Design the end plate of a carrier that holds 25 upright 150 mm wafers in an oxygen plasma at up to 170 °C. Only clean, non-metallic surfaces may touch the wafers.

Datum is the wafers' centre, x across and y up. Four quartz rods of 16 mm diameter hold the wafers and end on this plate, at (±80, 0) and (±39.5, -68.4). Two quartz runners, 8 mm wide, carry it from below at x = ±38, with their tops at y = -92. A pick-up fork lifts the hot carrier by two prongs at (±22, -81), which need 8 mm openings. Loaded, the carrier weighs about 1.1 kg, shared by two ends.

Two carriers stand side by side. Each has 90 mm either side of its centre from y = 17 to -5, narrowing evenly to 45 mm at y = -102. Reactive gas must reach the outermost wafers. Yearly need: 60.

Quartz withstands the plasma and the heat, is clean enough to stand beside wafers, and can be fused to the quartz rods and runners without screws or glue. The end is cut from 5 mm plate and annealed once the carrier has been fused.

The outline is a wide U, 176 mm across. Its outer edges slope inward toward the bottom, because the room does. Its arms rise just far enough to back the whole of the upper rods' ends: the top edge lies at y = 9 and the rods reach y = 8. The middle is open above y = -55, so most of the outermost wafer faces the gas instead of a glass wall.

The bottom edge lies at y = -92, on the runners. The two 8 mm fork holes leave 7 mm of glass beneath them, and each hole bears under 3 N.

All corners of the outline are rounded to 5 mm, since glass cracks from sharp ones.

The part in CadQuery (millimetres):

```python
"""Boat end."""

import cadquery as cq

SIDES = (-1, 1)
BOAT_END_T = 5
BOAT_AXIS = 102
RUNNER_H = 10
BOAT_END, BOAT_END_R = [(43, RUNNER_H - BOAT_AXIS), (88, -4), (88, 9), (70, 9), (70, -15), (40, -55)], 5  # its right half; two boats stand side by side in a room that narrows toward the bottom
FORK_HOLE, FORK_AT = 8, [(s * 22, -81) for s in SIDES]  # the prongs of a pick-up fork carry the hot boat


def boat_end_outline():
    return BOAT_END + [(-x, y) for x, y in BOAT_END[::-1]]


result = (
    cq.Workplane("XY")
    .polyline(boat_end_outline())
    .close()
    .extrude(BOAT_END_T)
    .edges("|Z")
    .fillet(BOAT_END_R)
    .faces(">Z")
    .workplane(origin=(0, 0, 0))
    .pushPoints(FORK_AT)
    .hole(FORK_HOLE)
)
```
